Between a robot's elbow joint and its forearm the structure must turn through a right angle. We build 300 arms a year.

Datum: the point where both axes cross. One joint face lies at z = 66, the other at x = 66.
- Each face meets a flange with twelve V teeth (30° flanks, 1.3 mm recess depth) between radii 40 and 47, one of them in the plane of the bend.
- A 2 mm pin stands 3 mm proud of each flange: at x = 40.9, y = 11.0 on the first face, and at z = 40.9, y = -11.0 on the second.
- Half clamps with 30° flanks grip a lip of 94 mm diameter, 2.3 mm thick at its rim, over an 89 mm neck.
- A rubber band seals on a 115 mm shoulder 5.5 mm behind each face.
- Three leads of 1.6 mm pass through.
- The joint's torque twists the first face and bends the second: 150 Nm steady, 303 Nm when the brake slips.
- Workshop air with dust and spatter, IP54.

With faces only 66 mm from the corner, a 115 mm tube has to turn on a 61 mm centre line, almost about its own inner edge. No tube can be bent that tightly, and a welded mitre would distort the couplings. I cast it in sand, in A356-T6 round a core, then turn both couplings and mill their recesses.

The wall is 4 mm. Behind each lip the bore narrows to 74 mm, leaving a neck 7.5 mm thick that supports the lip against the clamp's pull, then tapers out to the wall. On the inside of the bend the two tapers meet before they reach it and leave 13 mm of metal, which the foundry must feed or chill so that it does not shrink porous. Plain bending at 303 Nm gives 303,000 / 36,100 = 8 MPa in the neck. The clamp groove's root is worse, an estimated 50 MPa at the steady load, so it is rounded to 1 mm. When the brake slips it sees 50 x 303 / 150 = 101 MPa, still under the 165 MPa or so at which sand-cast A356-T6 yields. A single hole beside the recesses takes the pin, so each flange fits in one position only. Paint covers the outside.

CAD program (build123d, mm):

```python
"""Elbow bend."""

import math
from build123d import *

ELBOW_OFFSET = 137
TEETH = 12
FLANK = 30
INDEX_ANGLE = 15
ROOT_R = 1
THROAT_LENGTH = 4
BAND = 1.5
SLIDE_RING = 0.5
FRICTION_WASHER = 0.76
THRUST_WASHER = 0.91
STAR = 1.9
BOARD, CODE_RING, READ_GAP, HUB_HEIGHT, RING_HUB = 1.6, 1.2, 1.4, 5, 4
POLE_PAIRS, NONIUS_OFFSET = 32, 3.6  # a code ring's master track, and how far inside it the iC-MU reads the nonius track
HEAT_PAD = 2.2
MODULE_SIZES = dict(
    name=("Small", "Medium", "Large"),
    r=(45, 58, 75.5), wall=(4, 4, 4.5), front=(62, 71, 88), port=(57.85, 68, 88),
    top=(59, 73, 94), rim=(36, 46, 59.5), cap_round=(8, 9, 10), gap=(10, 11, 12),
    cap_angles=((60, 180, 300), (45, 135, 225, 315), (45, 135, 225, 315)),
    # coupling
    bore=(31.3, 40, 53.5), neck=(34, 44.5, 59), lip=(36.2, 47, 62), lip_tip=(2.1, 2.3, 2.5), vee=(1.2, 1.3, 1.5), throat=(30.5, 37, 49), taper=(4, 10, 14),
    clamp_x=(39.2, 51.2, 67.3), clamp_seat=(6.5, 8, 10), clamp_bolt=(12, 16, 20), clamp_pocket_d=(5.8, 7.4, 9),
    index_d=(1.5, 2, 3), index_length=(6, 8, 8), index_proud=(2.5, 3, 3.5),
    # strain-wave gear with its crossed-roller bearing: the catalogue sizes of the high-torque hat type (SHG-2SH)
    gear_size=(17, 25, 32), pitch=(21.5, 31.5, 40), ring=(30, 42.5, 55), gear=(40, 55, 71), ring_width=(7.5, 12, 15),
    roller_width=(16, 18.7, 23.4), brim=(3, 3.3, 3.6), m=(3, 4, 5), brim_bolt=(25, 30, 35), out_bolt=(20, 30, 30), out_circle=(27, 38.5, 50),
    brim_circle=(37, 51, 66), flange=(5, 6, 7), scallop_d=(0, 7.938, 11.113), web=(7, 8.5, 10), cam_m=(2.5, 3, 4), cam_circle=(12.9, 15.2, 19),
    # shaft, bearings and cable tube
    bearing=("6803", "6804", "6805"), shaft=(8.5, 10, 12.5), seat=(13, 16, 18.5), bearing_width=(5, 7, 7),
    race=(9.95, 11.9, 14.4), land=(10, 12, 14), seal=(13, 16, 17.5), tube=(6, 7, 9), tube_seal=(8, 10, 12),
    # motor. Rated: its continuous torque through the gear at 80 %. Peak: what the board's current gives, under the gear's repeated peak.
    # At full speed the windings give back 37, 39 and 39 V of the 48; their continuous currents are 4.7, 15 and 22 A.
    # The elbow's holds its rated torque for long with the arm stretched out, at 16 kPa in its air gap.
    stator=(26, 40, 50), rotor=(15, 27, 29), stack=(14, 25, 32), winding=(3.5, 4, 6), stack_gap=(2.5, 2, 4.5),
    motor_torque=(0.55, 1.86, 4.1), rated=(44, 150, 330), peak=(56, 190, 390), gear_peak=(70, 204, 433), speed=(180, 180, 120),
    gear_shock=(143, 369, 841), amps=(6, 19, 26), torque_constant=(0.116, 0.124, 0.186),
    stator_grams=(135, 460, 1050), rotor_grams=(55, 350, 520),
    shield_m=(3, 3, 4), shield_circle=(30, 43.5, 55), shield_r=(33.5, 47, 59.5), shield=(4, 6, 6),
    # brake. The nut is set until the star slips at 0.8, 2.4 or 5.2 Nm, with about 160, 330 or 610 N on the disc springs.
    # The springs work on the flat top of their curve: 0.2 of wear takes 7 % of the force at elbow, shoulder and base.
    star_tip=(19.5, 28, 38), star_root=(15, 23, 27), disc=("27.7 x 17.3 x 0.4, two nested", "36.6 x 20.4 x 0.5, three nested", "46.5 x 30.5 x 0.6, four nested"),
    disc_in=(8.65, 10.2, 15.25), disc_out=(13.85, 18.3, 23.25), disc_thick=(0.8, 1.5, 2.4), disc_free=(1.4, 2.3, 3.3), disc_set=(1, 1.7, 2.6),
    nut=(3.2, 4, 3.5), nut_flats=(22, 27, 36), nut_spigot=(0, 0, 2.2),
    # encoders: the reader, the width of the poles that it is made for, the motor ring's bore, both rings' rim, and the lip of the motor ring's hub
    reader=("iC-MU", "iC-MU150", "iC-MU150"), pole=(1.28, 1.5, 1.5), code_bore=(8, 10.5, 10.5), code_rim=(14.5, 16.5, 16.5), ring_hub_lip=(1.9, 1, 1.9),
    # boards and wires. The 48 V wires have 0.75, 1.5 and 2.5 mm2; those in the elbow's tube feed the wrists only.
    board=(32, 42, 58), low_pillar=(20, 22, 22), high_pillar=(12, 11, 12), pillar_circle=(28, 38, 50), lead_circle=(22.7, 32, 42), lead_d=(3, 4, 5), lead_hole=(4.5, 13.5, 6.5),
    wire_d=(1.6, 2.2, 2.8), tube_wire=(1.6, 1.6, 2.8), board_bore=(4, 4, 6), tube_plug_at=((-5.5, -2.5), (-7, -2.5), (-10, 0)),
    tube_plug=("Micro-Fit", "Micro-Fit", "Mega-Fit"), port_plug=("Micro-Fit", "XT30", "Mega-Fit"), motor_plug=("Micro-Fit", "MR30", "Mega-Fit"),
    # The power stage: its middle outward along the radius at 260 degrees and across it, and the motor plug's pins from there. Under it the heat bridge: width, and outward
    # the shelf's edge, the post's two faces and the pad's end. The wrists' stages lose 1 W and need none.
    stage=((18.5, 4), (25, 7), (33, 11)), motor_pins=(13.5, 16, 25), heat_width=(0, 24, 28), heat_edges=(None, (17, 31, 42.5, 34.5), (21, 40, 53.5, 44)),
)


def module(column):
    """One column of the table, with the heights of the stack worked out from front to rear."""
    s = type("Size", (), {key: values[column] for key, values in MODULE_SIZES.items()})
    s.mouth, s.clamp = s.r - 0.6, s.r - 0.3 - BAND
    s.z_rim = -s.front + s.gap / 2 + SLIDE_RING + 0.1
    s.z_floor = -s.front + s.m + 2
    s.z_ring = s.z_floor + s.flange
    s.z_rollers = s.z_ring + s.ring_width
    s.z_web = s.z_rollers + s.roller_width + s.brim
    s.z_back = s.z_web + s.web
    s.z_bearing = s.z_web + 5.5
    s.z_stack = s.z_bearing + s.bearing_width + s.stack_gap
    s.z_rear = s.z_stack + s.stack + s.winding + 1
    s.z_cup = s.z_rear + 1.5
    s.z_shield = s.z_cup + s.shield
    s.z_washer = s.z_shield + 4.5
    s.z_star = s.z_washer + FRICTION_WASHER
    s.z_thrust = s.z_star + STAR + FRICTION_WASHER
    s.z_disc = s.z_thrust + THRUST_WASHER
    s.z_nut = s.z_disc + s.disc_set
    s.z_encoder = s.z_shield + s.low_pillar
    s.z_code = s.z_encoder - READ_GAP - CODE_RING
    s.z_relief, s.z_thread, s.z_end = s.z_nut - s.nut_spigot - 3.5, s.z_code - RING_HUB - 0.3, s.z_code + CODE_RING - s.ring_hub_lip
    s.z_hub = s.z_encoder + BOARD + READ_GAP + CODE_RING
    s.z_tube_end = s.z_hub + HUB_HEIGHT
    s.z_drive = s.z_encoder + BOARD + s.high_pillar
    s.cap_circle, s.pin_circle, s.index_circle = s.r - 6.5, s.star_tip + 3, (s.bore + s.neck) / 2 + 0.1
    s.board_flat, s.brake_seat, s.nose, s.ring_seat = s.board - 5, s.shaft + 2, s.tube_seal + 1.5, s.shaft - 0.6
    s.read_circle = POLE_PAIRS * s.pole / math.pi - NONIUS_OFFSET / 2
    s.heat_height = s.z_drive - HEAT_PAD - s.z_shield
    return s


SMALL, MEDIUM, LARGE = SIZES = [module(k) for k in range(3)]
ELBOW_LEG = ELBOW_OFFSET - MEDIUM.front


def tan(degrees):
    return math.tan(math.radians(degrees))


def polar(r, degrees):
    return r * math.cos(math.radians(degrees)), r * math.sin(math.radians(degrees))


def outline(points, plane=Plane.XY):
    """A face through corners (u, v) or (u, v, radius)."""
    corners, edges, ends = [Vector(*p[:2]) for p in points], [], []
    for k, point in enumerate(points):
        here = corners[k]
        back, ahead = (corners[k - 1] - here).normalized(), (corners[(k + 1) % len(points)] - here).normalized()
        if len(point) == 2:
            ends.append((here, None, here))
            continue
        half = math.radians(back.get_angle(ahead)) / 2
        leg, middle = point[2] / math.tan(half), (back + ahead).normalized() * (point[2] / math.sin(half) - point[2])
        ends.append((here + back * leg, here + middle, here + ahead * leg))
    for k, (start, middle, end) in enumerate(ends):
        if (start - ends[k - 1][2]).length > 1e-6:
            edges.append(Edge.make_line(ends[k - 1][2], start))
        if middle is not None:
            edges.append(Edge.make_three_point_arc(start, middle, end))
    face = Face(Wire(edges))
    return plane * (face if face.normal_at().Z > 0 else -face)


def half_section(points):
    """Corners (radius, z), to be revolved about z."""
    return outline(points, Plane.XZ)


def spun(points):
    return Solid.revolve(half_section(points), 360, Axis.Z)


def rod(r, z0, z1):
    return Solid.make_cylinder(r, z1 - z0, Plane((0, 0, z0)))


def drilled(d, depth, counterbore=None, sunk=0, point=140):
    """A hole from z = 0 downward that ends in the drill's point; the counterbore is a diameter."""
    mouth = [(0, 0), (counterbore / 2, 0), (counterbore / 2, -sunk), (d / 2, -sunk)] if counterbore else [(0, 0), (d / 2, 0)]
    return spun([*mouth, (d / 2, -depth), (0, -depth - d / 2 * tan(90 - point / 2))])


def at_each(tool, points, z=0, frame=Location(), up=False):
    """Copies of a hole at points of a plane; up: it is cut toward +z."""
    return [frame * Pos(x, y, z) * (Rot(180, 0, 0) if up else Location()) * tool for x, y in points]


FLIP = Rot(180, 0, 0)


def lip_corners(s):
    """From the mating face's rim round the clamping lip and its rounded groove on to the shoulder."""
    root = s.lip_tip + (s.lip - s.neck) * tan(FLANK)
    return [(s.lip, 0), (s.lip, s.lip_tip), (s.neck, root, ROOT_R), (s.neck, s.gap / 2, ROOT_R)]


def cast_lip(s):
    """Solid; it stands on the end of a shell."""
    return spun([(0, 0), *lip_corners(s), (s.neck + 2 * ROOT_R, s.gap / 2), (0, s.gap / 2)])


def recesses(s):
    half = (s.vee + 0.5) / tan(FLANK)
    vee = outline([(-half, -0.5), (half, -0.5), (0, s.vee)], Plane.YZ.offset(s.throat - 2))
    return [*[Rot(0, 0, 360 * k / TEETH) * Solid.extrude(vee, (s.lip - s.throat + 3, 0, 0)) for k in range(TEETH)],
            *at_each(drilled(s.index_d + 0.3, s.index_proud + 0.4), [polar(s.index_circle, -INDEX_ANGLE)], up=True)]


def port_frame(x):
    return Pos(x, 0, 0) * Rot(0, -90, 0)


ELBOW_ENDS = (Pos(0, 0, ELBOW_LEG) * FLIP, port_frame(ELBOW_LEG))
ELBOW_BEND = ELBOW_LEG - MEDIUM.gap / 2


def elbow_body(r):
    """A quarter bend from +z round to +x."""
    section = Face(Wire.make_circle(r, Plane((0, 0, ELBOW_BEND), x_dir=(1, 0, 0))))
    return Solid.revolve(section, 90, Axis((ELBOW_BEND, 0, ELBOW_BEND), (0, -1, 0)))


def elbow_room():
    """Each throat's taper runs on until it meets the bend's wall or, on the inside of the bend, the other taper."""
    s, start = MEDIUM, MEDIUM.gap / 2 + THROAT_LENGTH
    funnel = spun([(0, -6), (s.throat, -6), (s.throat, start, 3), (s.throat + 8 * (s.mouth - s.wall - s.throat), start + 8 * s.taper), (0, 3 * s.r)])
    with BuildPart() as room:
        add(elbow_body(s.mouth - s.wall))
        for end in ELBOW_ENDS:
            add(end * funnel, mode=Mode.INTERSECT)
        add([end * rod(s.throat, -6, s.gap / 2) for end in ELBOW_ENDS])
    return room.part


s = MEDIUM
with BuildPart() as elbow:
    add(elbow_body(s.mouth))
    add([end * cast_lip(s) for end in ELBOW_ENDS])
    add(elbow_room(), mode=Mode.SUBTRACT)
    add([end * vee for end in ELBOW_ENDS for vee in recesses(s)], mode=Mode.SUBTRACT)

result = elbow.part
```
